An air swivel at the foot of a loader's arm exchanges two grippers by half a turn. This part joins them. 120 a year.

Datum: the point where both gripper axes cross. One points down, the other left; the swivel's axis runs through the same point at 45°, up to the right.

- Grippers: 70 mm in diameter, each held by three M5 screws and two 5 mm pins on a 56 mm circle.
- Each grip centre lies 100 mm from the datum.
- Swivel flange: 63 mm pilot, 4 mm high; four M6 threads on a 50 mm circle, with a 6 mm pin between two of them.
- Parts weigh 2 kg. Running into an end stop decelerates them at 52 m/s².
- After half a turn, each gripper must take the other's exact place.
- Keep the mass low; coolant mist.

The exchange is exact only if all three faces are true to one point, so the head is a single milled block of 6061-T6 rather than a bolted bracket. In a stop a part pulls with 2 × 52 = 104 N, 62 mm in front of its face. That is 6.4 N m, which is little for aluminium.

The gripper faces lie 38 mm from the datum. Each gripper's radius is 35 mm, so the two bodies pass each other with 3 mm to spare in both directions. The swivel's face is only 12 mm from the datum, which keeps the weight close to its bearing. A recess 63 mm wide and 3 mm deep centres it on the pilot.

The front corner is cut flat, and two long M6 screws enter there. The other two would come out under the grippers, so their heads are sunk to leave 23 mm of grip. Pin holes are reamed 0.02 mm under size for a press fit.

The part in OpenSCAD (millimetres):

```openscad
// Gripper head.

$fn = 96;

eps = 0.01;

PITCH_M5 = 0.8;
CLEAR_M6 = 6.6;
CAP_HEAD_M6 = 10;  // ISO 4762
DOWEL_FIT = 0.02;
LEAD_IN = 0.5;
SWIVEL_ANGLE = 45;
HEAD_FACE = 38;
HEAD_CORNER = 24;
HEAD_BACK = 12;
HEAD_W = 70;
FLANGE_D = 63;
FLANGE_CIRCLE = 50;
FLANGE_RECESS = 3;
FLANGE_GRIP = 23;
WRIST_DOWEL = 5;
DOWEL_L = 12;
DOWEL_PROUD = 5;
GRIPPER_D = 70;
GRIPPER_CIRCLE = 56;

HEAD_DEPTH = HEAD_BACK - FLANGE_RECESS + (HEAD_FACE + HEAD_CORNER) * cos(SWIVEL_ANGLE);

edge = GRIPPER_D / 2;
back = HEAD_BACK / cos(SWIVEL_ANGLE) - edge;

// Holes finished to depth; their pilot goes on by extra and ends in the drill's point.
module blind_hole(d, depth, core, extra, point = 140) {
    tip = core / 2 * tan(90 - point / 2);
    rotate_extrude()
        polygon([
            [0, -eps],
            [d / 2, -eps],
            [d / 2, depth],
            [core / 2, depth],
            [core / 2, depth + extra],
            [0, depth + extra + tip]
        ]);
}

module blind_tap(size, pitch, depth) {
    blind_hole(size, depth, size - pitch, 3 * pitch);
}

// Blind and reamed tight, for pins that are pressed in.
module dowel_seat(d = WRIST_DOWEL) {
    blind_hole(d - DOWEL_FIT, DOWEL_L - DOWEL_PROUD + 1, d - 0.2, 0.5, 118);
}

module ring(circle, angles) {
    for (a = angles)
        rotate([0, 0, a])
            translate([circle / 2, 0, 0])
                children();
}

// The floor of the flange's recess, with z into the head.
module head_seat() {
    rotate([0, -90 - SWIVEL_ANGLE, 0])
        translate([0, 0, FLANGE_RECESS - HEAD_BACK])
            rotate([0, 0, 90])
                children();
}

// The two gripper faces, with z into the head.
module gripper_seats() {
    translate([0, 0, -HEAD_FACE])
        rotate([0, 0, 180])
            children();
    translate([-HEAD_FACE, 0, 0])
        rotate([0, 90, 0])
            children();
}

module body() {
    rotate([90, 0, 0])
        linear_extrude(HEAD_W, center = true)
            polygon([
                [-HEAD_CORNER, -HEAD_FACE],
                [edge, -HEAD_FACE],
                [edge, back],
                [back, edge],
                [-HEAD_FACE, edge],
                [-HEAD_FACE, -HEAD_CORNER]
            ]);
}

module flange_recess() {
    translate([0, 0, -FLANGE_RECESS - eps]) {
        cylinder(d = FLANGE_D, h = FLANGE_RECESS + eps);
        cylinder(d1 = FLANGE_D + 2 * (LEAD_IN + eps), d2 = FLANGE_D, h = LEAD_IN + eps);
    }
}

difference() {
    body();

    head_seat() {
        flange_recess();
        ring(FLANGE_CIRCLE, [0, 90, 180, 270])
            translate([0, 0, -eps])
                cylinder(d = CLEAR_M6, h = HEAD_DEPTH + 2 * eps);
        // two heads lie under the grippers
        ring(FLANGE_CIRCLE, [90, 270])
            translate([0, 0, FLANGE_GRIP])
                cylinder(d = CAP_HEAD_M6 + 1, h = HEAD_DEPTH);
        ring(FLANGE_CIRCLE, [45])
            dowel_seat(6);
    }

    gripper_seats() {
        ring(GRIPPER_CIRCLE, [60, 180, 300])
            blind_tap(5, PITCH_M5, 10);
        ring(GRIPPER_CIRCLE, [120, 240])
            dowel_seat();
    }
}
```
